Between fills, this skin hides three air valves at the front of a floating tabletop; it swings down 110° with a 2.28 mm steel end plate at each end, about an axis 36 mm above the desk. From that axis, the top's 3.42 mm thick front edge, against which the skin shuts, is 7.5 mm ahead with its upper face 24 mm up; the valve caps, 10 mm across, are centred 3 mm up and end 17.5 mm ahead, and the base's wall is 25.5 mm behind. The top's skirts are 423.2 mm apart inside, with a 2.25 mm bush flange between each skirt and end plate; the top travels 3 mm up or down and sways 2.5 mm any way, the skin must clear the fixed caps at floating height and, when open, a 28 mm pump chuck on the valves, and it carries an 86 x 20 mm nameplate, in 200 tables a year used indoors.

I fold the skin from 1.52 mm DC01 steel. At 200 a year a moulding tool would not pay, and steel can be welded to the end plates, then powder coated.

Three bends give an 8 mm lip underneath, a 17 mm upright front, a face leaning back 23° and a short roof. Every inner face stays at least 22.1 mm from the pivot axis. The caps reach at most 19.2 mm, so at floating height about 3 mm remains throughout the swing and no vibration passes across.

The lower corner sweeps a 29.3 mm radius, which leaves 3.7 mm to the desk with the top fully down. Open, with the top centred, the skin stands 2 mm from the base's wall and 3.2 mm below the chuck at floating height. With the top pushed fully back, the skin touches the wall, which swings it a degree or two towards shut.

The roof lies 1.5 mm below the top's face, so its whole edge lands on the top's edge. The leaning face has 21.5 mm of flat for the nameplate and turns it up towards the user. A width of 418.2 mm leaves 2.5 mm a side: the bush flange, plus 0.25 mm for powder and play.

The model, in build123d:

```python
"""Front cover."""

from math import radians, sqrt, tan
from build123d import *

PLATE, PLATE_R = 3.42, 3
SKIN, SKIN_R = 1.52, 1.2
WIDTH = 430
DEPTH = 530
HEIGHT = 60
UNDER = HEIGHT - PLATE
SKIRT_X = WIDTH / 2 - PLATE
NOSE, COVER_DROP, COVER_H, COVER_FACE, COVER_SLOPE = 18, 1.5, 39, 17, 23
COVER_LIP = 8  # folded under
PIVOT_Y = -257.5
PIVOT_Z = 36
BUSH_T = 2.25
COAT_ROOM = 0.25  # beside each bush, for the powder on skirt and cover end
COVER_X = SKIRT_X - BUSH_T - COAT_ROOM
FRONT, ROOF = -DEPTH / 2 - NOSE - PIVOT_Y, HEIGHT - COVER_DROP - PIVOT_Z  # from the pivot
CHIN = ROOF - COVER_H
CREASE = CHIN + COVER_FACE
BROW = FRONT + (ROOF - CREASE) * tan(radians(COVER_SLOPE))
SHUT = FRONT + NOSE  # the cover shuts against the top's front edge
TAIL = UNDER - PIVOT_Z - PLATE_R + sqrt(PLATE_R**2 - (COVER_X - SKIRT_X + PLATE_R) ** 2)  # the end plates' reach, to meet the top when open; here it only sets the outline's far end, which is cut away


def cover_outline(inset):
    """The cover's filled section about the pivot, so far inside its outer face."""
    with BuildSketch(mode=Mode.PRIVATE) as outline:
        Polygon((2 * TAIL, CHIN), (2 * TAIL, ROOF), (BROW, ROOF), (FRONT, CREASE), (FRONT, CHIN), align=None)
        fillet(outline.vertices().sort_by(Axis.X)[:3], SKIN_R + SKIN)
        if inset:
            offset(amount=-inset)
    return outline.sketch


with BuildPart() as cover:
    with BuildSketch(Plane.YZ):
        add(cover_outline(0))
        add(cover_outline(SKIN), mode=Mode.SUBTRACT)
        with Locations((FRONT + COVER_LIP, CHIN), (SHUT, ROOF)):
            Rectangle(DEPTH, COVER_H, align=(Align.MIN, Align.CENTER), mode=Mode.SUBTRACT)
    extrude(amount=COVER_X, both=True)

result = cover.part
```
